There is a gap at the inner side of each ankle of our teaching robot where a fingertip could be caught. Close it from the front.

The shin's inner side plate is 5 mm thick. Its front edge is upright, 27 mm ahead of the ankle's pitch axis, and has M3 threads 7 mm deep at mid-thickness, 5, 20 and 35 mm above the axis. The plate ends 18 mm below the axis, and its lower corners are rounded to 20 mm.

Next to the plate, toward the leg's middle, a metal cross swings by 40° each way about the axis. It begins 2 mm from the plate, where its corners sweep a radius of 22 mm. The sweep grows away from the plate, and reaches 27 mm at 7.8 mm from it.

On the plate's other side the robot's mid-plane is 15 mm away, and the other foot passes there and may kick the part.

Indoors, in plain view beside black metal. Ten a year, two to a robot.

A flat strip on the plate's front edge is enough. It is 12 mm wide, 58 high and 3 thick.

The width follows from the cross. The strip reaches 4.5 mm past the plate, so it covers the 2 mm gap with some overlap. Past 7.8 mm the cross would strike it. On the other side it stands 2.5 mm proud of the plate, well short of the mid-plane.

It starts 18 mm below the axis, level with the plate's lower end, and runs up past the top thread. Three 3.4 mm holes match the threads, and 8 mm screws leave 5 mm in them.

A strip 40 mm high, from the axis up, would leave the gap open below the axis, where the plate runs on for 18 mm and the cross can still catch a fingertip.

The plate has to back the strip down there too. Rounded to 20 mm, its lower corners fall away from the strip from 2 mm above the axis. The plate's designer is asked to leave both of them square, so that no finger gets in behind the strip from the side.

Since the other foot can kick it, it is milled from aluminium plate. Black anodising matches its surroundings. The corners are rounded to 3 mm. Being flat, with plain through holes, the same piece serves both legs: for the second it is turned over, with the same end up.

CAD program (CadQuery, mm):

```python
"""Ankle guard."""

import cadquery as cq

CLEAR = {2: 2.4, 2.5: 2.9, 3: 3.4, 4: 4.5, 6: 6.6}  # clearance holes

PLATE = 5
ANKLE_COVER, COVER_SCREWS = (28, 40, 3), (5, 20, 35)  # a like cover on the shin's outer plate: width, height, thickness; heights of the screws above the axis, the same for both
GUARD_LOW = 18  # the inner plate runs on so far below the axis, and the guard with it
ANKLE_GUARD = (12, ANKLE_COVER[1] + GUARD_LOW, ANKLE_COVER[2])  # its fellow on the inner plate, in front of the gap to the cross


def ankle_plate(wide, high, thick, low=0):
    """x from its row of screws toward the leg's middle, y up from its own middle, z = 0 on the side plate's edge. low: its reach below the axis."""
    return (
        cq.Workplane("XY")
        .center(wide / 2 - PLATE, 0)
        .rect(wide, high)
        .extrude(thick)
        .edges("|Z")
        .fillet(3)
        .faces(">Z")
        .workplane(origin=(0, 0, 0))
        .pushPoints([(0, low + z - high / 2) for z in COVER_SCREWS])
        .hole(CLEAR[3])
    )


result = ankle_plate(*ANKLE_GUARD, GUARD_LOW)
```
